The spring mechanism of a hand-operated breaker hangs between two side frames, and this is the right-hand one, 60,000 a year. From its lower fixing point on the moulded base, counting toward the line end and then forward, it carries the latch pivot at 0 and 9.2 mm, the handle pivot at 40.5 and 17.2 mm and the cradle pivot at 65.5 and 36.7 mm, all on 4 mm tenons, plus the toe of a 0.8 mm spring wire at 6.8 and 14.9 mm; the second fixing point is at 55 mm, and both pilot holes lie 7.5 mm outboard of the frame's inner face, in recesses 10.3 mm wide. At full reset the 7.5 mm head of a pin on the handle must stop with its centre at 16.5 and 39.2 mm; 150 N at the handle's end, 85 mm from its pivot, then bears on this stop and its twin, the pivots carry up to 320 N each, and a wall leaves 1.8 mm outboard of the inner face.

All the pivots need fixed distances from each other, so one flat steel plate carries them and only its feet are bent. It is 1.52 mm thick, inside the 1.8 mm that the wall allows. A pivot at 320 N bears on its hole with 320 / (4 × 1.52) = 53 MPa, which is light for S355.

Two feet, 9.5 mm wide, turn outward to the screws, each with a 3.8 mm hole. Between them the plate's edge is cut back to 4 mm above the seat, 1 mm clear of the bend, so only the feet are formed. The inside bend radius is 1.5 mm, about one thickness.

The front edge doubles as the handle's reset stop. It runs 35.4 mm ahead of the seat, where the pin's head lands on it. The pin is then 24 mm from the handle pivot along the plate, so the stop takes 150 × 85 / 24 = 530 N, or 265 N on each plate. Piercing the 4.1 mm pivot holes and the 1.6 mm toe hole in the same progressive die keeps their positions together.

The model, in build123d:

```python
"""Right side plate, placed as in the breaker: x runs outboard from the breaker's middle, y toward the line end, z forward.

The brief's lower fixing point lies at y = 75.5 and z = 37.8, and the frame's inner face at x = 18.
"""

from math import atan2, cos, degrees, dist, radians, sin
from build123d import *

def step(point, length, angle):
    """The point that lies so far away, at an angle."""
    return point[0] + length * cos(radians(angle)), point[1] + length * sin(radians(angle))


def bearing(start, end):
    return degrees(atan2(end[1] - start[1], end[0] - start[0]))


def turned(point, angle, about=(0, 0)):
    return step(about, dist(about, point), bearing(about, point) + angle)


WIDTH = 140
HEIGHT = 205
HALF = WIDTH / 2
SIDES = (-1, 1)
DRAFT = 0.6
CASE = 86.5
THIN = 1.52
BEND_R = 1.5
TENON_HOLE = 4.1
HEAD = (7.5, 2)
ON = 27
RESET = -19
HUB = (116, 55)
CRADLE = (141, 74.5)
LATCH = (75.5, 47)
FRAME_HALF = 18
RESET_R = 32.5
RESET_LAG = 28.5
RESET_PIN = step(HUB, RESET_R, 90 - ON + RESET_LAG)
FEET, FOOT_SEAT, FOOT_HALF, FOOT_SCREW_X, FOOT_END = (75.5, 130.5), 37.8, 4.75, 25.5, 29.3
COIL_R = 3.8
COIL_LEG = 8
COIL_SET = 107
ADD, CUT, KEEP = Mode.ADD, Mode.SUBTRACT, Mode.INTERSECT


def outline(corners, holes=()):
    """A polygon, in which a third number rounds that corner, with holes (x, y, diameter)."""
    points = [c[:2] for c in corners]
    if sum(a[0] * b[1] - a[1] * b[0] for a, b in zip(points, points[1:] + points[:1])) < 0:
        points.reverse()
    with BuildSketch() as shape:
        Polygon(*points, align=None)
        for x, y, radius in (c for c in corners if len(c) == 3):
            fillet(shape.vertices().sort_by_distance((x, y, 0))[0], radius)
        for x, y, diameter in holes:
            with Locations((x, y)):
                Circle(diameter / 2, mode=CUT)
    return shape.sketch


def about(middle, half):
    return middle - half, middle + half


def drafted(shape, start, end, draft=DRAFT):
    """A sketch, extruded so that it narrows from one depth to the other."""
    with BuildPart() as piece:
        extrude(shape, abs(end - start), taper=draft)
    return Pos(Z=start) * (piece.part if end > start else piece.part.mirror(Plane.XY))


def pegs(places, diameter, start, end, mode=ADD, draft=DRAFT):
    peg = drafted(disc((0, 0), diameter / 2), start, end, draft)
    with Locations(*places):
        add(peg, mode=mode)


def across(shape, xs, mode=ADD):
    """A side view, extruded from one x to the other."""
    extrude(Plane.YZ.offset(min(xs)) * shape, abs(xs[1] - xs[0]), mode=mode)


def disc(centre, radius):
    with BuildSketch() as shape:
        with Locations(centre):
            Circle(radius)
    return shape.sketch


def angle_section(thickness, radius, foot, rise):
    """An upright leg from x = 0 with a foot toward +x, standing on y = 0."""
    return outline([(0, rise), (0, 0, radius + thickness), (foot, 0), (foot, thickness),
                    (thickness, thickness, radius), (thickness, rise)])


TOE_HOLES = [turned((COIL_R, -way * COIL_LEG), COIL_SET - 2.5 * way) for way in SIDES]  # about the latch's pivot
RESET_LEDGE = turned(RESET_PIN, ON - RESET, HUB)[1] - HEAD[0] / 2  # the reset pin's head lands here
FRAME_EDGE = FOOT_SEAT + THIN + BEND_R + 1
FRAME_SIDE = [(FEET[1] + FOOT_HALF, FRAME_EDGE + 8, 3), (146, 64, 3), (146, 80, 4), (135, 80, 4), (126, RESET_LEDGE, 3),
              (82, RESET_LEDGE, 3), (FEET[0] - FOOT_HALF, 58, 3)]
FRAME_HOLES = [*((*p, TENON_HOLE) for p in (HUB, CRADLE, LATCH)),
               (LATCH[0] + TOE_HOLES[1][0], LATCH[1] + TOE_HOLES[1][1], 1.6)]


def frame_side(bottom):
    """The side plate's outline, with its two feet reaching to the given depth."""
    (a, b), (c, d) = (about(h, FOOT_HALF) for h in FEET)
    return [(a, bottom), (b, bottom), (b, FRAME_EDGE, 0.8), (c, FRAME_EDGE, 0.8), (c, bottom), (d, bottom), *FRAME_SIDE]


with BuildPart() as frame:
    section = angle_section(THIN, BEND_R, FOOT_END - FRAME_HALF, CASE)
    extrude(Pos(FRAME_HALF, 0, FOOT_SEAT) * Plane.XZ.location * section, -HEIGHT)
    across(outline(frame_side(FOOT_SEAT), FRAME_HOLES), (0, HALF), KEEP)
    pegs([(FOOT_SCREW_X, h) for h in FEET], 3.8, FOOT_SEAT, FOOT_SEAT + THIN, CUT, 0)

result = frame.part
```
